Design the seat for the front bearing of a servo motor, which sits in the hub of an aluminium flange. The bearing's outer ring is 85 mm across and 19 mm wide; it brings 2,240 N radially and up to 660 N axially, and its fit must survive from cold start to about 90 °C. Taking the seat's floor as zero, a flat plate clamps the ring from the open side at 19 mm and must touch nothing but the ring. The floor may support the ring only outside its inner parts, with an opening no larger than 78 mm. The aluminium hub around the seat is 98 mm across, and its open end is faced at 18.8 mm. Some 20,000 are needed each year.

Aluminium grows about 0.05 mm more than the bearing over 85 mm and 60 K, so a seat cut straight into the hub would let the ring creep. This seat is a cup of S355 steel, which grows with the ring.

It is turned from tube, cast into the flange and finish-bored there to 85.01 mm, so that casting distortion is cut away. The program draws it finished; for casting it is turned with 0.5 mm of stock on the bore's wall and on the floor, which makes the bore 84.01 mm and the floor 3 mm thick. The wall is 2.5 mm, which makes the cup 90 mm outside and leaves 4 mm of aluminium round it. A groove 4 mm wide and 0.8 mm deep fills with metal and locks the cup against axial load; a knurl on the outside, which the program leaves out and the turner's drawing must call for, stops it turning.

The floor is 2.5 mm thick with a 78 mm opening, the largest allowed. The cup is 18.3 mm deep, 0.7 mm less than the ring's width, and the hub ends 0.2 mm below the ring, so the clamping plate bears on the ring alone. The cup also stops 0.5 mm short of the hub's end, so the tool that faces the hub cuts only aluminium.

The part in CadQuery (millimetres):

```python
"""Front sleeve, as finish-bored in the flange; its knurl is not drawn."""

import cadquery as cq

STOCK = 0.5  # machining stock on the die castings
NOSE = 0.5  # radius in turned inside corners
LEAD_IN = 0.5  # chamfer on bores, spigots and shoulders
FRONT_BEARING, FRONT_BEARING_Z = (45, 85, 19), -29  # 6209, fixed
FRONT_SEAT_FIT = 0.01
SLEEVE_T, SLEEVE_GROOVE = 2.5, (4, 0.8)  # cast-in steel seats, which keep these fits when hot; their groove's width and depth
FRONT_SEAT_Z = FRONT_BEARING_Z + FRONT_BEARING[2]
SHOULDER_ID = 78

HUB_END_Z = FRONT_BEARING_Z + 0.2  # the outer ring stands proud by more than its width can stray, so that the retainer clamps it

deep = FRONT_SEAT_Z - HUB_END_Z - STOCK
width, depth = SLEEVE_GROOVE
near, far = (deep - width) / 2, (deep + width) / 2
outer_r = FRONT_BEARING[1] / 2 + SLEEVE_T
seat_r = (FRONT_BEARING[1] + FRONT_SEAT_FIT) / 2
lip_r = SHOULDER_ID / 2

result = (
    cq.Workplane("XZ")
    .moveTo(outer_r, -SLEEVE_T)
    .lineTo(outer_r, near)
    .lineTo(outer_r - depth, near)
    .lineTo(outer_r - depth, far)
    .lineTo(outer_r, far)
    .lineTo(outer_r, deep)
    .lineTo(seat_r + LEAD_IN, deep)
    .lineTo(seat_r, deep - LEAD_IN)
    .lineTo(seat_r, NOSE)
    .tangentArcPoint((seat_r - NOSE, 0), relative=False)
    .lineTo(lip_r, 0)
    .lineTo(lip_r, -SLEEVE_T)
    .close()
    .revolve(360, (0, 0, 0), (0, 1, 0))
)
```
